Trays in a lab dry cabinet rest on side racks, and this part is one level on one side, carried by two upright 5 mm steel rods that stand 300 mm apart with their wall-side faces on a common plane. Measured from that plane, the edge of the stiff tray runs 9 mm out; the tray is 375 mm deep and 6 mm thick, levels follow every 12 mm, and each end of the part carries 12.5 N where the tray bears. It sits in dry nitrogen, is washed with water and mild detergent, and is needed 7,800 times a year.

Each level has to reach under the tray, yet hang on rods that the tray must clear. A straight wire on the rods would reach only 7.5 mm from the datum plane, and the tray's edge is at 9, so the tray would drop past it. The wire is therefore cranked by 40 degrees at both ends. Its middle runs 20 mm from the plane, 11 mm under the tray.

It is 3 mm wire, which leaves 9 mm between levels for a 6 mm tray. A stiff tray bears near the cranks, about 23.05 mm from the rod welds: 12.5 x 23.05 = 288 Nmm, over 2.65 mm³, is 109 MPa. Cold-drawn 304 bears that and doesn't rust in washing. The welds have to hold the same moment, so each wire is sunk 0.5 mm into its rod. Sunk only 0.04 mm, it would meet the rod on a spot about 0.79 mm across, which the load twists: 281 Nmm, at a lever of 22.5 mm, over 0.097 mm³ is about 2,900 MPa of shear. At 0.5 mm the spot is about 2.6 mm across, and 288 Nmm over 3.45 mm³ is 83 MPa; 304 annealed by the welding yields in shear at about 118 MPa. Whether each weld holds that moment is to be tested.

Both bends lie in one plane with a 5 mm centreline radius, so a wire bender makes the part from straight stock. The ends run 2 mm past the welds' centres.

CAD program (FreeCAD, mm):

```python
"""Rack wire."""

from math import cos, radians, sin, tan
import FreeCAD as App
import Part
from FreeCAD import Vector

RACK_SPAN = 300
RACK_LEDGE = 20
UPRIGHT_D = 5
WIRE_D = 3
CRANK_ANGLE = 40
CRANK_R = 5
WIRE_TAIL = 2
SET_DOWN = 0.5  # a jig holds the span while the welder sinks each wire 0.5 into its upright, for a weld about 2.6 across


def rack_wire_path():
    """x = 0 is the plane of the rods' wall-side faces, the tray lies towards -x; each slanted leg crosses a rod."""
    a, apart = radians(CRANK_ANGLE), (UPRIGHT_D + WIRE_D) / 2 - SET_DOWN
    x = -UPRIGHT_D / 2 - apart * cos(a) + WIRE_TAIL * sin(a)
    y = RACK_SPAN / 2 + apart * sin(a) + WIRE_TAIL * cos(a)
    crank = y - (RACK_LEDGE + x) / tan(a)

    # each bend runs from the straight span, through its middle, to the slanted leg
    bend_y = crank - CRANK_R * tan(a / 2)
    bend = [
        (-RACK_LEDGE + CRANK_R * (1 - cos(t)), bend_y + CRANK_R * sin(t))
        for t in (0, a / 2, a)
    ]
    low = [Vector(bx, -by, 0) for bx, by in reversed(bend)]
    high = [Vector(bx, by, 0) for bx, by in bend]
    return Part.Wire([
        Part.LineSegment(Vector(x, -y, 0), low[0]).toShape(),
        Part.Arc(*low).toShape(),
        Part.LineSegment(low[2], high[0]).toShape(),
        Part.Arc(*high).toShape(),
        Part.LineSegment(high[2], Vector(x, y, 0)).toShape(),
    ])


path = rack_wire_path()
leg = path.Edges[0]
start = leg.valueAt(leg.FirstParameter)
direction = leg.tangentAt(leg.FirstParameter)
profile = Part.Wire([Part.Circle(start, direction, WIRE_D / 2).toShape()])

result = path.makePipeShell([profile], True, False)
Part.show(result)
```
